Sixteen cells at up to 934 V from earth stand in an earthed steel case between two aluminium end plates, and need an insulating liner that gives 14 mm of creepage to those plates. Heights count from the cells' underside: the block is 396 mm wide over the cells, 414.6 mm over the spacers between them, 617.7 mm long and 204.6 mm high; the plates are 418 mm wide, with ends rounded to a 15 mm radius, and reach 215 mm, but the front one drops to 193 mm over its middle 220 mm, where live bars and wires cross at 207 mm within 95 mm of the centre, and has a 64 × 96 mm air window centred at 108.5 mm for the 48 mm wide duct between the cell rows. The case has 20 mm lifting holes in its sides up to 24.5 mm, air slots from 64.5 mm and a lid at 221 mm; we build 32,000 modules a year.

One sheet of 0.5 mm flame-retardant polycarbonate is cut with a steel rule die and folded up round the block. It insulates well and folds cold without cracking.

The end flaps stand 14.4 mm above the cells and 4 mm above the plates, so a leakage path must climb one side and come down the other, 18 mm in all. They also reach 8.5 mm past the cells at each side. The plates are wider still, but their round ends fall away and are 1 mm off the sheet 7 mm inside its edge, so the path there is 8.5 + 7 = 15.5 mm. At the front, a notch of 190 × 13 mm lets the bars and wires over. There the flap is only 1.4 mm above the cells, but the plate is lower too: 1.4 + 13 = 14.4 mm.

The front flap has a 41 × 86 mm air window; the rear flap has none and so shuts the duct's end. At the window's rounded corners the sheet reaches 6.4 mm past the cells' sides and 7.9 mm past the edge of the plate's window, 14.3 mm in all; at its sides the path is 3.5 + 11.5 = 15 mm. A window of 44 × 90 mm would give only 5 + 6 = 11 mm at its corners, 3 mm short of the 14 mm needed. The side flaps rise 55 mm. That covers the cells behind the lifting holes and stops 10 mm short of the air slots.

CAD program (OpenSCAD, mm):

```openscad
// Liner. Its end flaps stand above the end plates and out past the cans' corners; the rear one shuts the duct. The side flaps lie behind the lifting holes. z = 0 is the sheet's underside, 0.5 below the cells' underside; the front is at -y.

$fn = 96;

TRAY_T = 2;
BEAD_H = 3;
CELL_T = 71.7;
CELLS_IN_ROW = 8;
CELL_PITCH = 78;
LINER_T = 0.5;
LINER_R = 1;
LINER_W = 416;
LINER_SIDE = 55;
LINER_END = 219.5;
LINER_NOTCH = [190, 13];  // 14 of creepage over the top, from each can to its end plate
BLOCK_L = (CELLS_IN_ROW - 1) * CELL_PITCH + CELL_T;
LINER_Z = TRAY_T + BEAD_H;
AIRWAY_W = 41;  // with OUTLET_H, 14 of creepage through the air window, from each can to the front plate
OUTLET_H = 86;
OUTLET_R = 10;
PLATE_H = 228;
MID_Z = PLATE_H / 2;
CORNER_R = 2;
END_W = LINER_W - 2 * (LINER_R + LINER_T);
SIDE_L = BLOCK_L - 2 * LINER_R;
eps = 1;

// Upright outline with its two lower corners rounded.
module tub(w, h, r) {
    hull() {
        for (side = [-1, 1])
            translate([side * (w / 2 - r), r])
                circle(r);
        translate([-w / 2, r])
            square([w, h - r]);
    }
}

// Section of a sheet bent up at both sides, w wide and h high outside.
module strip(w, h) {
    difference() {
        tub(w, h, LINER_R + LINER_T);
        translate([0, LINER_T])
            tub(w - 2 * LINER_T, h, LINER_R);
    }
}

// Rounds the sharp corners of a sheet piece's blank, outer and inner.
module round_corners(r) {
    offset(r = r) offset(delta = -r)
        offset(r = -r) offset(delta = r)
            children();
}

// Face of a flap, carried on below the floor.
module flap(w, h) {
    translate([-w / 2, -h])
        square([w, 2 * h]);
}

// The front flap, at -y, whatever the module's name says: it has the notch and the air window. The plain rear flap is drawn in ends().
module rear_flap() {
    difference() {
        round_corners(CORNER_R)
            difference() {
                flap(END_W, LINER_END);
                // lead bars and wires pass
                translate([-LINER_NOTCH[0] / 2, LINER_END - LINER_NOTCH[1]])
                    square([LINER_NOTCH[0], 2 * LINER_NOTCH[1]]);
            }
        translate([0, MID_Z - LINER_Z])
            offset(r = OUTLET_R)
                square([AIRWAY_W - 2 * OUTLET_R, OUTLET_H - 2 * OUTLET_R], center = true);
    }
}

// Floor and end flaps.
module ends() {
    intersection() {
        rotate([90, 0, 90])
            linear_extrude(LINER_W, center = true)
                strip(BLOCK_L + 2 * LINER_T, LINER_END);
        union() {
            rotate([90, 0, 0])
                linear_extrude(BLOCK_L)
                    rear_flap();
            translate([0, BLOCK_L, 0])
                rotate([90, 0, 0])
                    linear_extrude(BLOCK_L + eps)
                        round_corners(CORNER_R)
                            flap(END_W, LINER_END);
        }
    }
}

// Floor and side flaps.
module sides() {
    intersection() {
        rotate([90, 0, 0])
            linear_extrude(BLOCK_L + 2 * eps, center = true)
                strip(LINER_W, LINER_SIDE);
        rotate([90, 0, 90])
            linear_extrude(LINER_W + 2 * eps, center = true)
                round_corners(CORNER_R)
                    flap(SIDE_L, LINER_SIDE);
    }
}

union() {
    ends();
    sides();
}
```
